A black-painted square plate carries a motor and is fitted by people who reach in from its left side. This part is the bright mark that tells them which way up it goes.

- The plate is 152.4 mm square. Measure from its centre and its rear face. Left is as seen from the front.
- Three M3 threads, 6.5 mm deep, are in the rear face, 9 mm in from the left edge, at heights -48, 5 and 58 mm. Button-head screws are 6 mm long and 5.7 mm across the head.
- The mark must be visible from the left and must not stand outside the plate's outline.
- It may stand up to 20 mm behind the plate and reach 25 mm in from the edge.
- It carries no load beyond handling, and must leave no sharp top corner.
- 3,000 a year.

To be seen from the side, the mark needs a face square to the plate, and to be screwed on it needs a foot. That makes an angle. I cut it by laser from 1.5 mm 5052-H32 and bend it once, since 3,000 a year do not pay for a press tool. The metal stays bare against the black paint.

The visible leg is 13 mm high and stands 1 mm inside the plate's edge. Flush would leave no margin: the 3.4 mm holes give 0.2 mm of play and the bend may be 0.2 mm out, so a flush leg could stand 0.4 mm outside the outline. The holes are therefore 8 mm from the leg's outer face, against 9 mm from the threads to the plate's edge, and at worst the leg is still 0.6 mm inside. From 10 mm below the centre the leg tapers to 8 mm at its lower end, so top and bottom cannot be confused. A 5 mm end would be too short to bend cleanly: the 10 mm V die that suits this sheet and radius needs about 7 mm of leg, 2 mm more than that. 8 mm is enough, and still shows a clear taper from 13. The foot is 14 mm wide, which leaves 6 mm from each screw's centre to its free edge and keeps the heads clear of the bend. The inside bend radius is one thickness. At the top, the foot and bend stop 6 mm short of the leg, and the leg's corners are rounded to 1 mm. A 6 mm screw still reaches 4.5 mm into its thread.

The model, in FreeCAD:

```python
"""Edge strip. An angle: the foot lies on z = 0, the plate's rear face; the bright leg stands at x = 0, 1 mm inside the plate's left edge.
x runs to the left, y up from the plate's centre, z to the rear. Inside bend radius one thickness."""

import math

import FreeCAD as App
import Part
from FreeCAD import Vector

M3_HOLE = 3.4
STRIP_T, STRIP_H, STRIP_TOE, STRIP_CORNER_R = 1.5, 13, 8, 1
STRIP_TOP, STRIP_KNEE, STRIP_BOTTOM = 74, -10, -58
STRIP_NOTCH_L, STRIP_NOTCH_H = 6, 3.2
STRIP_FOOT, STRIP_SCREW_IN, STRIP_SCREW_Y = 14, 8, (-48, 5, 58)  # in from the leg's outer face; the plate's threads are 9 in from its edge


def point(x, z):
    return Vector(x, STRIP_TOP, z)


def bend(r):
    """Quarter arc from the leg to the foot, about the centre of the bend."""
    c = 2 * STRIP_T
    d = r * math.sqrt(0.5)
    return Part.Arc(point(-c + r, c), point(-c + d, c - d), point(-c, c - r)).toShape()


outer = 2 * STRIP_T
angle = Part.Wire([
    bend(outer),
    Part.makeLine(point(-outer, 0), point(-STRIP_FOOT, 0)),
    Part.makeLine(point(-STRIP_FOOT, 0), point(-STRIP_FOOT, STRIP_T)),
    Part.makeLine(point(-STRIP_FOOT, STRIP_T), point(-outer, STRIP_T)),
    bend(STRIP_T).reversed(),
    Part.makeLine(point(-STRIP_T, outer), point(-STRIP_T, STRIP_H)),
    Part.makeLine(point(-STRIP_T, STRIP_H), point(0, STRIP_H)),
    Part.makeLine(point(0, STRIP_H), point(0, outer)),
])
strip = Part.Face(angle).extrude(Vector(0, STRIP_BOTTOM - STRIP_TOP, 0))

taper = Part.Face(Part.makePolygon([
    Vector(-STRIP_FOOT, STRIP_BOTTOM, STRIP_TOE),
    Vector(-STRIP_FOOT, STRIP_KNEE, STRIP_H),
    Vector(-STRIP_FOOT, STRIP_BOTTOM, STRIP_H),
    Vector(-STRIP_FOOT, STRIP_BOTTOM, STRIP_TOE),
])).extrude(Vector(2 * STRIP_FOOT, 0, 0))
notch = Part.makeBox(2 * STRIP_FOOT, STRIP_NOTCH_L, STRIP_NOTCH_H,
                     Vector(-STRIP_FOOT, STRIP_TOP - STRIP_NOTCH_L, 0))
strip = strip.cut(taper).cut(notch).removeSplitter()

# the two edges across the leg's top end
corners = [e for e in strip.Edges
           if abs(e.CenterOfMass.y - STRIP_TOP) < 1e-3
           and abs(e.CenterOfMass.x + STRIP_T / 2) < 1e-3]
strip = strip.makeFillet(STRIP_CORNER_R, corners)

for y in STRIP_SCREW_Y:
    strip = strip.cut(Part.makeCylinder(M3_HOLE / 2, STRIP_T + 2, Vector(-STRIP_SCREW_IN, y, -1)))

result = strip
Part.show(result)
```
